Design the outer shell of a muffler for a 5.9-litre gas engine. It lies level in a generator's outlet box, with cooling air rising past it. Datum is the middle of its axis.

Two tubes, 76 mm outside, enter from above at 200 mm either side of the middle and reach down to the axis. End discs and two inner baffles, the latter at ±130 mm, will be cut to fit your bore. Brackets at ±390 mm hold the shell from below and will also be cut to suit.

The box walls are at ±498 mm, and 250 mm is the largest diameter that leaves the air enough room. We want at least 28 litres inside. Exhaust leaves the engine at about 635 °C, at up to 8.5 kPa, and water condenses after each stop. 600 a year.

Hot, wet exhaust calls for stainless 304. I use 1.5 mm sheet, laser cut flat, rolled and closed with one welded seam.

The diameter is 220 mm and the length 860 mm. With the end discs set a few millimetres inside, the volume is about 31 litres. The ends stay 68 mm from the box walls.

Both tube openings are cut in the flat blank, so their edges open outward when the sheet is rolled. They are therefore ovals, longer round the shell than along it, sized so that the 76 mm tube just passes the inner edge.

The seam runs along the side at axis height, away from the tube openings above and the drains below. Each of the three chambers has its own drain, a 5 mm hole at the bottom: one in the middle and two at ±350 mm, between the baffles and the brackets. The middle hole alone would leave two of the three chambers wet after a stop, as water in the outer ones would have to rise to the baffles' holes or boil off.

The part in CadQuery (millimetres):

```python
"""Muffler shell."""

import math
import cadquery as cq

EXHAUST_D = 76
EXHAUST_WALL = 1.5
EXHAUST_Y = 200
MUFFLER_D = 220
MUFFLER_L = 860
SIDES = (-1, 1)


def polar(radius, angle):
    return (radius * math.cos(math.radians(angle)), radius * math.sin(math.radians(angle)))


reach = EXHAUST_D / 2 + 0.2
rim = math.sqrt((MUFFLER_D / 2 - EXHAUST_WALL) ** 2 - reach ** 2)

part = (
    cq.Workplane("XZ")
    .circle(MUFFLER_D / 2)
    .circle(MUFFLER_D / 2 - EXHAUST_WALL)
    .extrude(MUFFLER_L / 2, both=True)
)

# Exhaust openings
low, high = MUFFLER_D / 2 - 15, MUFFLER_D / 2 + 2
for s in SIDES:
    opening = (
        cq.Workplane("XY", origin=(0, s * EXHAUST_Y, low))
        .ellipse(reach * low / rim, reach - 0.1)
        .workplane(offset=high - low)
        .ellipse(reach * high / rim, reach - 0.1)
        .loft(ruled=True, combine=False)
    )
    part = part.cut(opening)

# Drain holes, one for each chamber
part = part.cut(cq.Workplane("XY").pushPoints([(0, y) for y in (-350, 0, 350)]).circle(5 / 2).extrude(-MUFFLER_D))

# Seam along the shell
seam = (
    cq.Workplane("XZ")
    .polyline([
        polar(MUFFLER_D / 4, -0.05),
        polar(MUFFLER_D, -0.05),
        polar(MUFFLER_D, 0.05),
        polar(MUFFLER_D / 4, 0.05),
    ])
    .close()
    .extrude(MUFFLER_L / 2, both=True)
)
result = part.cut(seam)
```
